We need 2,400 of these a year: the fixed raceway for one row of 4 mm balls in a linear slide. Take the line of ball centres as datum.

The part lies in a square groove in an aluminium wall. The groove is 9.6 wide, its floor is 6.0 behind the datum and its lips are 1.0 behind it. A relief 3.5 wide and 0.4 deep runs along the middle of the floor, so the part rests on a land at each side. After fitting, a roller turns 0.7 of each lip inwards over the part's front edges. The wall is 552 long between two end pieces.

The moving slider's face stands 0.5 in front of the datum. A 0.8 mm retaining wire travels with it, centred 2.55 behind the datum, and must not touch. Balls press in any direction across the row with up to 800 N a contact, at 500 mm/s slider speed. At assembly the slider is run on from one end, full of balls. Greased, some fine dust.

Rolling contact at this load needs a hard surface, so I use 100Cr6: sawn from flat bar, milled, hardened and ground.

Load comes from every side, so the raceway is a gothic arch with two flanks of 2.08 radius, 0.52 of the ball, touching at 45°. A slot in its root, 1.2 wide and 3.2 below the ball centres, clears the wire by 0.2 at the sides and 0.25 below. It leaves 2.8 of steel behind.

The bar is 9.62 wide, so it presses 0.02 tight into its groove, and 5.5 thick, so its face stays 0.5 clear of the ball centres. Bevels of 1.2 along the front give the rolled lips something to hold; 0.6 at the back clears the groove's corners.

At each end the raceway eases off by 0.03 over about 4 mm and then flares, so balls enter without a step. Length is 551.4, which leaves 0.6 between the end pieces.

The model, in CadQuery:

```python
"""Rail."""

import math
import cadquery as cq

BODY_L = 552
BALL_D = 4
RACE_H, RACE_T, RACE_GAP, RACE_EDGE, RACE_TIGHT = 9.6, 5.5, 1, 0.6, 0.02  # the rail is pressed into its square groove, down to the lands
STAKE = 0.7
RACE_BEVEL = RACE_GAP / 2 + STAKE
CONTACT, ARCH_R, RACEWAY_R = 45, 0.52 * BALL_D, 2.01  # gothic arch: contact angle, radius of each flank, and its distance from the row
ROOT_W, ROOT_DEEP = 1.2, 3.2  # slot in the arch's root, for grease and for the retaining wire
CROWN_L, CROWN, BELL_L, BELL = 6, 0.03, 1, 0.3  # each end of the raceway is eased off, and then flares to let the balls in
RAIL_L = BODY_L - 0.6


def arch_centre(side):
    """Of the arch's flank on that side, from the ball row."""
    a = math.radians(CONTACT)
    return -side * (ARCH_R - RACEWAY_R) * math.sin(a), (ARCH_R - RACEWAY_R) * math.cos(a)


def run_in(length):
    """The eased end of a raceway: (radius about the ball row, x)."""
    end = length / 2
    return [(BALL_D / 2, end - CROWN_L), (RACEWAY_R + CROWN, end - BELL_L), (RACEWAY_R + BELL, end)]


length = RAIL_L

bar = (
    cq.Workplane("XY", origin=(0, 0, -RACE_GAP / 2 - RACE_T))
    .box(length, RACE_H + RACE_TIGHT, RACE_T, centered=(True, True, False))
    .edges("|X and <Z")
    .chamfer(RACE_EDGE)
    .edges("|X and >Z")
    .chamfer(RACE_BEVEL)
)

arch = (
    cq.Workplane("YZ")
    .moveTo(*arch_centre(-1))
    .circle(ARCH_R)
    .extrude(length / 2, both=True)
    .intersect(cq.Workplane("YZ").moveTo(*arch_centre(1)).circle(ARCH_R).extrude(length / 2, both=True))
)
root = cq.Workplane("YZ").rect(ROOT_W, 2 * ROOT_DEEP).extrude(length / 2, both=True)

flank = [(x, r) for r, x in reversed(run_in(length))]
bell = (
    cq.Workplane("XY")
    .polyline([(flank[0][0], 0), *flank, (flank[-1][0], 0)])
    .close()
    .revolve(360, (0, 0, 0), (1, 0, 0))
)

result = bar.cut(arch).cut(root).cut(bell).cut(bell.mirror("YZ"))
```
